This part joins an aluminium optical head to the steel sleeve on which it swings, and must keep the head centred on the swing axis between room temperature and 115 K. The sleeve's flat top has a 37 mm bore, M3 threads at 15, 158, 202 and 345° and 3 mm dowels standing 3 mm proud at 90, 220 and 320°, all 27 mm from the axis, while a fixed stop lies 2.5 mm below that face. The head's flat underside has M3 threads at x = −16 and 12, y = ±20.25; a light beam just under 14 mm across passes down the axis, a knock can twist the joint with 5 N m, and a cable clip needs an M3 thread at 330° on the same 27 mm radius (25 a year).

Aluminium shrinks about 0.05 mm more than steel over the 27 mm to the dowels. If the dowels sat in round holes, they would fight that shrinkage. I give each a radial slot, 5 mm long and 3.02 wide, so the flange slides inwards evenly and stays centred. Across their slots the dowels also resist twist: 5 N m / 0.027 m = 185 N between the three.

The flange is 6061, like the head, turned to 62 mm diameter and 5 mm thick, then drilled and slotted from below. Its 36.8 mm spigot stands clear in the bore and leaves the centring to the dowels. It is 2 mm long and misses the stop by 0.5.

The head's screws come from below with countersunk heads, since that face must lie flat on the sleeve. An 18 mm bore clears the beam, and the surface is blackened against stray light.

The part in build123d (millimetres):

```python
"""Head flange."""

import math
from typing import NamedTuple
from build123d import *

DOWN = (0, 0, -1)
LEAD_IN = 0.3
SLIP = 0.01  # play of a dowel in the piece that it locates
KEY_PLAY = 0.2
DOWEL_D = 3.01
DOWEL_L = 6
PITCH = {2: 0.4, 2.5: 0.45, 3: 0.5, 4: 0.7, 5: 0.8, 6: 1}  # ISO 261 coarse
CLEARANCE = {2: 2.2, 2.5: 2.7, 3: 3.4, 4: 4.5}  # ISO 273
COUNTERBORE = {2: 4.2, 2.5: 5, 3: 6, 5: 9.5}
SUNK_HEAD = 2.24  # ISO 10642, times the thread
BEARING_D = 37
FLANGE_D = 62
FLANGE_T = 3
BOLT_R = 27
SPIGOT = 2
HEAD_BOLTS = (15, 158, 202, 345)
HEAD_DOWELS = (90, 220, 320)
HEAD_SLOT = 5
HEAD_FLANGE_T = 5
HEAD_FLANGE_BORE = 18
HEAD_BOLT_X, HEAD_BOLT_Y = (-16, 12), 20.25
HEAD_CLIP_ANGLE = 330


class Holes(NamedTuple):
    """Like holes: their mouths, the side they are drilled from, and their sizes."""
    at: list
    way: tuple
    d: float
    depth: float
    through: bool = True
    pitch: float = 0
    reamed: bool = False
    counterbore: tuple = ()
    countersink: float = 0

    @property
    def drill(self):
        return round(self.d - self.pitch, 2)

    @property
    def drill_depth(self):
        return self.depth + (0 if self.through else 2 * self.pitch + self.reamed)


def clear(m, at, way, depth, sunk=0):
    return Holes(at, way, CLEARANCE[m], depth, counterbore=(COUNTERBORE[m], sunk) if sunk else ())


def countersunk(m, at, way, depth):
    return Holes(at, way, CLEARANCE[m], depth, countersink=SUNK_HEAD * m)


def tapped(m, at, way, depth, pitch=0):
    return Holes(at, way, m, depth, pitch=pitch or PITCH[m])


def polar(r, angles, z=0):
    return [(r * math.cos(math.radians(a)), r * math.sin(math.radians(a)), z) for a in angles]


def facing(at, way):
    """A place at `at` whose z points along `way`."""
    return Plane(at, z_dir=way).location


BELOW = (Align.CENTER, Align.CENTER, Align.MAX)


def drill(*groups):
    """Cuts holes into the part that is being built."""
    for h in groups:
        with Locations(*[facing(p, h.way) for p in h.at]):
            Cylinder(h.d / 2, h.depth, align=BELOW, mode=Mode.SUBTRACT)
            if h.drill_depth > h.depth:
                Cylinder(h.drill / 2 - 0.1 * h.reamed, h.drill_depth, align=BELOW, mode=Mode.SUBTRACT)
            if h.counterbore:
                Cylinder(h.counterbore[0] / 2, h.counterbore[1], align=BELOW, mode=Mode.SUBTRACT)
            if mouth := h.countersink or h.reamed * (h.d + 2 * LEAD_IN):
                Cone(h.d / 2, mouth / 2, (mouth - h.d) / 2, align=BELOW, mode=Mode.SUBTRACT)


def turned(profile):
    """A body of revolution about z from its (diameter, z) corners."""
    with BuildPart() as part:
        with BuildSketch(Plane.XZ):
            Polygon(*[(d / 2, z) for d, z in profile], align=None)
        revolve(axis=Axis.Z)
    return part.part


C, C2 = LEAD_IN, 2 * LEAD_IN
HEAD_FEET = [(x, side * HEAD_BOLT_Y) for x in HEAD_BOLT_X for side in (-1, 1)]
HEAD_SPIGOT_D = BEARING_D - KEY_PLAY  # stands clear in the sleeve, and leaves the centring to the dowels
HEAD_FLANGE_OUTSIDE = [(HEAD_SPIGOT_D - C2, -SPIGOT), (HEAD_SPIGOT_D, C - SPIGOT), (HEAD_SPIGOT_D, 0), (FLANGE_D - C2, 0), (FLANGE_D, C), (FLANGE_D, HEAD_FLANGE_T - C), (FLANGE_D - C2, HEAD_FLANGE_T)]
HEAD_FLANGE_HOLES = [clear(3, polar(BOLT_R, HEAD_BOLTS), DOWN, HEAD_FLANGE_T), countersunk(3, [(x, y, 0) for x, y in HEAD_FEET], DOWN, HEAD_FLANGE_T),
                     tapped(3, polar(BOLT_R, [HEAD_CLIP_ANGLE]), DOWN, HEAD_FLANGE_T)]
HEAD_SLOT_DEPTH = DOWEL_L - FLANGE_T + 0.5

with BuildPart() as flange:
    add(turned(HEAD_FLANGE_OUTSIDE + [(HEAD_FLANGE_BORE, HEAD_FLANGE_T), (HEAD_FLANGE_BORE, -SPIGOT)]))
    with BuildSketch():
        with Locations(*[Location(at, angle) for at, angle in zip(polar(BOLT_R, HEAD_DOWELS), HEAD_DOWELS)]):
            SlotOverall(HEAD_SLOT, DOWEL_D + SLIP)
    extrude(amount=HEAD_SLOT_DEPTH, mode=Mode.SUBTRACT)
    drill(*HEAD_FLANGE_HOLES)

result = flange.part
```
